Four posts a year carry the guards round a floor hatch in a walk-in exhibit, and two of them serve climbers as handholds. With the floor as datum, each post stands on a welded foot plate whose top is at 10 mm. Rails of 30 mm square tube meet it with their middles at 560 and 1,090 mm. Someone may push the top rail with 300 N anywhere between two posts, at 30° to this post's sides. Rain must not get in at its top, and hands will grip it when wet.

From a push midway, each post takes 150 N × 1.08 m = 162 N m at its foot weld; the skew of 30° raises the stress 1.37 times. A 40 × 40 × 2 mm tube in 6061-T6, with a section modulus of 3,670 mm³, sees 60 MPa; beside a weld the alloy keeps 110. A 30 mm tube would reach 113. A push beside one post could bring 121 MPa, less what the rails pass on, so a load test must confirm it.

Forty millimetres is also a size that a hand can hold and for which ribbed end plugs are sold.

The post is sawn square at both ends, 1,110 mm long. It starts on the foot plate and ends at 1,120 mm, 15 mm above the top rail, so the rail's weld stays clear of the plug. Rails and foot are welded on, which leaves the tube without holes, and powder coat covers the whole guard.

The part in build123d (millimetres):

```python
"""Guard post. It lies along x, foot first; the floor is at x = 2245, so the post runs from x = 2255 to 3365."""

from math import radians, tan
from build123d import *

JOIST = (40, 80, 2.5)
CORE = (40, 40, 2)
PAD = 10
SILL_TOP = 1700
FLARE = 450
HEAD_Z = SILL_TOP + FLARE
JOIST_TOP = HEAD_Z + JOIST[1]
DECK_T = 15
DECK_TOP = JOIST_TOP + DECK_T
RAILING_H = 1120
UP = (0, 0, 1)


def at(origin, z=UP, x=None):
    """A place with its z and x axes given."""
    return (Plane(origin, z_dir=z) if x is None else Plane(origin, x_dir=x, z_dir=z)).location


def drill(point, way, d, depth):
    """A hole in the part under construction, from a point on the face that looks along way."""
    with Locations(at(point, way)):
        Cylinder(d / 2, depth, align=(Align.CENTER, Align.CENTER, Align.MAX), mode=Mode.SUBTRACT)


stock = CORE
x0 = DECK_TOP + PAD
x1 = DECK_TOP + RAILING_H
mitres = (0, 0)
bevels = (0, 0)
holes = ()

with BuildPart() as part:
    with BuildSketch(Plane.YZ.offset(x0 - 60)):
        if len(stock) == 2:
            Circle(stock[0] / 2)
            Circle(stock[0] / 2 - stock[1], mode=Mode.SUBTRACT)
        else:
            Rectangle(stock[0], stock[1])
            if stock[2]:
                Rectangle(stock[0] - 2 * stock[2], stock[1] - 2 * stock[2], mode=Mode.SUBTRACT)
    extrude(amount=x1 - x0 + 120)
    for x, mitre, bevel, keep in zip((x0, x1), mitres, bevels, (Keep.TOP, Keep.BOTTOM)):
        split(bisect_by=Plane((x, 0, 0), z_dir=(1, -tan(radians(mitre)), -tan(radians(bevel)))), keep=keep)
    for hole in holes:
        drill(*hole)

result = part.part
```
